A camera looks up through the middle of a robot's turntable to read a code under a rack. It needs a lid that closes the well round it but leaves view and light free.

Datum: the table's axis and the tops of two pillars, which don't turn with it.
- Pillars: 40 mm to each side of the axis, each with an M4 stud 8 mm long. They are loose at first: each is turned into the lid, then both are screwed to the camera's plate from below.
- Round the lid, a sleeve of 102 mm bore turns and rises with the table. Rubbing must do no harm if they touch.
- Camera snout: 13.2 mm in diameter, on the axis, ending 4 mm above the datum.
- Light comes up through a round-ended acrylic bar, 38.08 × 10.08 mm, centred 37 mm from the axis, square to the pillars' line. The lid holds it.
- The lid's top stays at least 2 mm below the table's face, which is 17 mm above the datum.
- Dust, occasional spills.
- 300 a year.

The sleeve turns and slides close by, so the lid is acetal, which rubs on metal without scoring it and shrugs off spills. It is turned from rod to 98 mm, which leaves 2 mm all round, and is 13 mm thick, so its top lies 4 mm under the table's face.

The thickness is needed for the studs: blind M4 threads, 9 mm deep, take them from below, and no screw breaks the top.

A 14 mm hole passes the snout. Round it a pocket of 30 × 32 mm is milled 9 mm deep, down to the snout's end. The lens is thus sunk out of the way of knocks. But an open pocket is a cup: dust and spills gather on the lens, and spills run through the 0.4 mm gap round the snout onto the camera. So the pocket's mouth has a rebate of 34 × 36 mm, 2.2 mm deep and with corners of 4.5 mm radius, for a clear acrylic pane of 34.08 × 36.08 mm, 2 mm thick, with corners to match. It is pressed in, as the light bar is, because glue and silicone hardly stick to acetal. The pane is a piece of its own, which the robot's parts list needs too. The rebate's nearest wall, 17 mm off, leaves a view of at least 62° to each side.

The light bar sits in a milled slot of 38 × 10 mm that goes right through; the bar is pressed in. At the slot's ends 4.4 mm of wall remains to the lid's edge.

The part in build123d (millimetres):

```python
"""Camera cover."""

from collections import namedtuple
from build123d import *

CAP_D, CAP_T, CAP_WINDOW, CAP_WINDOW_R, CAP_WINDOW_DEEP, CAP_SLOT, CAP_SLOT_Y, LENS_HOLE = 98, 13, (30, 32), 2.5, 9, (38, 10), 37, 14
PILLAR_X = 40
PANE_SEAT, PANE_SEAT_R, PANE_SEAT_DEEP = (34, 36), 4.5, 2.2  # a clear pane, 0.08 larger and 2 thick, is pressed in over the lens
PITCH = {3: 0.5, 4: 0.7, 5: 0.8, 6: 1, 8: 1.25, 10: 1.5}
UP, DOWN = (0, 0, 1), (0, 0, -1)


def frame(origin, z=UP, x=None):
    return Location(Plane(origin=origin, z_dir=z, x_dir=x or ((0, 1, 0) if abs(z[0]) > 0.9 else (1, 0, 0))))


def under(z):
    """The face at height z that looks down; x and y keep their sense in the hole patterns, which are mirrored back."""
    return frame((0, 0, z), DOWN)


def spots(face, points):
    """A place for each point of a pattern on a face, with z out of the face."""
    flipped = Plane(face).z_dir.Z < -0.99
    return [face * Pos(x, -y if flipped else y) for x, y in points]


Bore = namedtuple("Bore", "mouth d depth thread sink reamed", defaults=(0, 0, False))


def tapped(face, points, m, depth, blind=False):
    return [Bore(p, m, depth + 3 * PITCH[m] * blind, depth) for p in spots(face, points)]


def cutters(bores):
    """What the drills, taps and countersinks take away."""
    solids = []
    for b in bores:
        mouth = [(b.sink / 2, 0), (b.d / 2, (b.d - b.sink) / 2)] if b.sink else [(b.d / 2, 0)]
        core = (b.d - PITCH[b.d]) / 2 if 0 < b.thread < b.depth else 0
        end = [(b.d / 2, -b.thread), (core, -b.thread), (core, -b.depth)] if core else [(b.d / 2, -b.depth)]
        solids.append(b.mouth * Solid.revolve(half_section([(0, 0), *mouth, *end, (0, -b.depth)]), 360, Axis.Z))
    return solids


def half_section(points):
    """The section of a round piece, from (radius, height) points."""
    return Face(Wire.make_polygon([(r, 0, z) for r, z in points]))


def stepped(*steps, chamfer=0.5):
    """An outside profile from (diameter, top, bottom) steps, top down, with both ends chamfered."""
    points = [p for d, top, bottom in steps for p in ((d / 2, top), (d / 2, bottom))]
    (r0, z0), (r1, z1) = points[0], points[-1]
    return [(r0 - chamfer, z0), (r0, z0 - chamfer), *points[1:-1], (r1, z1 + chamfer), (r1 - chamfer, z1)]


def round_piece(outside, inside=(), grooves=(), bores=()):
    """A turned piece. Both profiles are (radius, height) from the top down; a groove is (radius, from, to)."""
    with BuildPart() as piece:
        revolve(half_section([*outside, *(inside[::-1] or [(0, outside[-1][1]), (0, outside[0][1])])]), Axis.Z)
        for r, low, high in grooves:
            revolve(half_section([(r, low), (r + 20, low), (r + 20, high), (r, high)]), Axis.Z, mode=Mode.SUBTRACT)
        if bores:
            add(cutters(bores), mode=Mode.SUBTRACT)
    return piece.part


PILLARS = [(-PILLAR_X, 0), (PILLAR_X, 0)]
CAP_PROFILE = stepped((CAP_D, CAP_T, 0))
CAP_BORES = tapped(under(0), PILLARS, 4, 9, blind=True)

with BuildPart() as cap:
    add(round_piece(CAP_PROFILE, bores=CAP_BORES))
    with BuildSketch(Plane.XY.offset(CAP_T)):
        RectangleRounded(*CAP_WINDOW, CAP_WINDOW_R)
    extrude(amount=-CAP_WINDOW_DEEP, mode=Mode.SUBTRACT)
    with BuildSketch(Plane.XY.offset(CAP_T)):
        RectangleRounded(*PANE_SEAT, PANE_SEAT_R)
    extrude(amount=-PANE_SEAT_DEEP, mode=Mode.SUBTRACT)
    with BuildSketch():
        Circle(LENS_HOLE / 2)
        with Locations((0, CAP_SLOT_Y)):
            SlotOverall(*CAP_SLOT)
    extrude(amount=CAP_T, mode=Mode.SUBTRACT)

result = cap.part
```
